Design the right-hand guard that steers a plug-in box onto its busway, carries an earth spring and gives an interlock slide its track. Positions: right of centre / from line end; heights above the deck it stands on.

- Busway rail: outer edge at 55.5, underside 47.5 up.
- Earth spring: a 12 mm strip on a face at 63, with a 4 mm rivet at 63/28.5, 112.5 up. It passes to the inner side between 98 and 105 up. The rail presses it 3 mm aside, 54.5 up, with about 17 N (1.2 mm copper alloy, 50 mm free). Earth current flows through the guard to the deck.
- M5 screws: 80/24 and 80/54.
- Slide: runs from 62 to 79 right, from 85 back to 168, with an arm inward to 46 between 98 and 124.5; it moves 7.6 toward the line end. Its two 8 mm spacers move at 69.5 from 99.4 to 107 and from 150.4 to 158, guided by the deck.

1,500 a year, for dry indoor plants.

The spring needs an upright face and the slide a level one, which one folded sheet supplies. I use 2 mm S355, laser-cut, folded, tumbled and powder coated, with bare metal at the rivet and screws for the earth current.

The upright is 64 mm long and 122.5 mm high. Its inner face stands 5.5 mm outside the rail's edge, room enough to steer the box on. The top folds outward, so the housing meets a bend of 4 mm radius and not a cut edge.

A 13 x 7.5 mm window lets the spring through from its riveted end outside. The sheet is weakest there, with 51 mm of width left: 17 N x 47.5 mm / 34 mm³ = 24 MPa.

The foot turns outward to the two screws and runs back to 168 mm as the slide's track. Its slots are 10 mm wide, 1 mm clear of the spacers at each side, so that only the deck guides them.

The model, in CadQuery:

```python
"""Right guard. x runs right from the centre, y from the line end, z up; the deck it stands on has its top at z = 207.5."""

from math import asin, atan2, cos, degrees, radians, sin, tan
import cadquery as cq

GUARD = 2
BRACKET = 2.5
CLEAR5 = 5.5
TOP = 205
DECK_TOP, GUARD_X, GUARD_TOP = TOP + BRACKET, 63, 330
GUARD_SCREWS = [(x, y) for x in (-80, 80) for y in (24, 54)]
EARTH_RIVET = (28.5, 320)
SLIDE_SCREWS = [(69.5, 107), (69.5, 158)]
AXIS_Z = 133
HANDLE = (-125, AXIS_Z)
HANDLE_SWING = 50
BAIL, BAIL_X, BAIL_T, BAIL_RISE, TONGUE = (120, AXIS_Z), 179, 5, 17, 107
TONGUE_X = BAIL_T / 2 - BAIL_X
BAIL_TILT = degrees(asin((HANDLE[0] - TONGUE_X) * tan(radians(HANDLE_SWING / 2)) / TONGUE))


def polar(radius, angle, centre=(0, 0)):
    return centre[0] + radius * cos(radians(angle)), centre[1] + radius * sin(radians(angle))


DRIVER_HEAD = polar(BAIL_RISE, 90 - BAIL_TILT, BAIL)
SLIDE_TRAVEL = 2 * (DRIVER_HEAD[0] - BAIL[0])
SLIDE_SLOTS = [(x, y - SLIDE_TRAVEL / 2) for x, y in SLIDE_SCREWS]


def rounded(wide, long, radius):
    return cq.Sketch().rect(wide, long).vertices().fillet(radius)


x = GUARD_X - GUARD
lip = atan2(2, 19)  # slope of the top lip

# Bent section: lip, wall and foot
guard = (
    cq.Workplane("XZ", origin=(0, 77, 0))
    .polyline([
        (x + 19, GUARD_TOP - 2),
        (x, GUARD_TOP),
        (x, DECK_TOP),
        (90, DECK_TOP),
        (90, DECK_TOP + GUARD),
        (GUARD_X, DECK_TOP + GUARD),
        (GUARD_X, GUARD_TOP - GUARD * tan(lip) - GUARD / cos(lip)),
        (x + 19 - GUARD * sin(lip), GUARD_TOP - 2 - GUARD * cos(lip)),
    ])
    .close()
    .extrude(64)
)
# Bends have an inner radius of one thickness
guard = guard.edges("|Y").filter(lambda e: abs(e.Center().x - GUARD_X) < 0.01).fillet(GUARD)
guard = guard.edges("|Y and <X").fillet(2 * GUARD)

# Rest of the foot, with the slide's track; its corner at (72, 13) lies on the bent section's edge and stays sharp
deck = (
    cq.Workplane("XY", origin=(0, 0, DECK_TOP))
    .polyline([(72, 13), (100, 13), (100, 140), (79, 140), (79, 168), (57, 168), (57, 82), (72, 82)])
    .close()
    .extrude(GUARD)
    .edges("|Z")
    .filter(lambda e: e.Center().x > 73 or e.Center().y > 14)
    .fillet(2)
)
guard = guard.union(deck)

# Holes in the foot
level = cq.Workplane("XY", origin=(0, 0, DECK_TOP))
guard = guard.cut(level.pushPoints(GUARD_SCREWS).circle(CLEAR5 / 2).extrude(GUARD))
guard = guard.cut(
    level.pushPoints(SLIDE_SLOTS).placeSketch(rounded(10, 11 + SLIDE_TRAVEL, 4)).extrude(GUARD)
)

# Holes in the wall
side = cq.Workplane("YZ", origin=(x, 0, 0))
guard = guard.cut(side.pushPoints([EARTH_RIVET]).circle(4.2 / 2).extrude(GUARD))
guard = guard.cut(
    side.pushPoints([(EARTH_RIVET[0], EARTH_RIVET[1] - 10.5)])
    .placeSketch(rounded(13, 7.5, 0.5))
    .extrude(GUARD)
)
guard = guard.cut(side.pushPoints([(31, 229)]).circle(3 / 2).extrude(GUARD))

result = guard
```
